A sprung drive wheel hangs on a rocker, and something fixed must end the rocker's swing. That is this part's job.

Lengths are from the wheel axis, heights from the floor.

- The rocker pivots 127 mm behind the axis, 100 high, and swings 4.5° each way.
- Its nose, 20 mm high and 15 mm thick, has its tip's centre 89 mm ahead of the axis and ends at 92.
- Rubber pads, 20 × 20 × 3 mm, soften the contact above and below.
- Load at the nose: 3 kN upward on a bump, 2 kN downward over a hollow.
- The floor plate's top is at 33; it is 8 mm thick and can be slotted.
- A battery tray lies above, at 143.
- The wheel's inner face is 9 mm outboard of the rocker's outer face.

Yearly need: 600.

The nose is 216 mm from the pivot, so it moves 216 × sin 4.5° = 17 mm each way. With half its height and a 3 mm pad, the stop's faces belong 30 mm above and below the pivot's level. I make both in one C-shaped jaw, laser-cut from 20 mm S355. The thickness matches the pads and leaves 6.5 mm to the wheel.

The upper lip is 11 mm thick. At 3 kN, 14 mm out from the throat, it sees 42 N m / 403 mm³ = 104 MPa. The back is 17 mm thick, and the throat leaves 11 mm ahead of the nose. The top ends at 141, just under the tray.

A tab 16 mm long enters the floor plate by 7 mm. It sets the stop's place before welding and leaves 1 mm for a plug weld.

The model, in CadQuery:

```python
"""Rocker stop.

The origin is level with the centre of the nose's tip, 89 ahead of the wheel axis and 100 above the floor, on one face of the plate; x points to the rear, y up, z across the vehicle.
"""

import math
import cadquery as cq

CLEARANCE = 25
PLATE = 8
TAB_SHORT = 1
FLOOR_Z = CLEARANCE + PLATE
SHELF_Z = 133
SHELF_T = 10
SHELF_TOP = SHELF_Z + SHELF_T
STOP_TAB = 16
STOP_TAB_AT = -18
WHEEL_D = 200
AXLE_Z = WHEEL_D / 2
PIVOT_Y = 127
ROCKER_SWING, NOSE_Y, NOSE_H, BUFFER = 4.5, -89, 20, (20, 20, 3)
BUFFER_GAP = NOSE_H / 2 + (PIVOT_Y - NOSE_Y) * math.sin(math.radians(ROCKER_SWING))


jaw, foot, top = BUFFER_GAP + BUFFER[2], FLOOR_Z - AXLE_Z, SHELF_TOP - AXLE_Z - 2
stop = (
    cq.Workplane("XY")
    .moveTo(-31, foot)
    .lineTo(13, foot)
    .lineTo(13, -jaw)
    .lineTo(-11, -jaw)
    .tangentArcPoint((-14, 3 - jaw), relative=False)
    .lineTo(-14, jaw - 3)
    .tangentArcPoint((-11, jaw), relative=False)
    .lineTo(13, jaw)
    .lineTo(13, top)
    .lineTo(-21, top)
    .tangentArcPoint((-31, top - 10), relative=False)
    .close()
    .extrude(BUFFER[0])
)
tab = (
    cq.Workplane("XY")
    .center(STOP_TAB_AT, foot)
    .rect(STOP_TAB, 2 * (PLATE - TAB_SHORT))
    .extrude(BUFFER[0])
)

result = stop.union(tab)
```
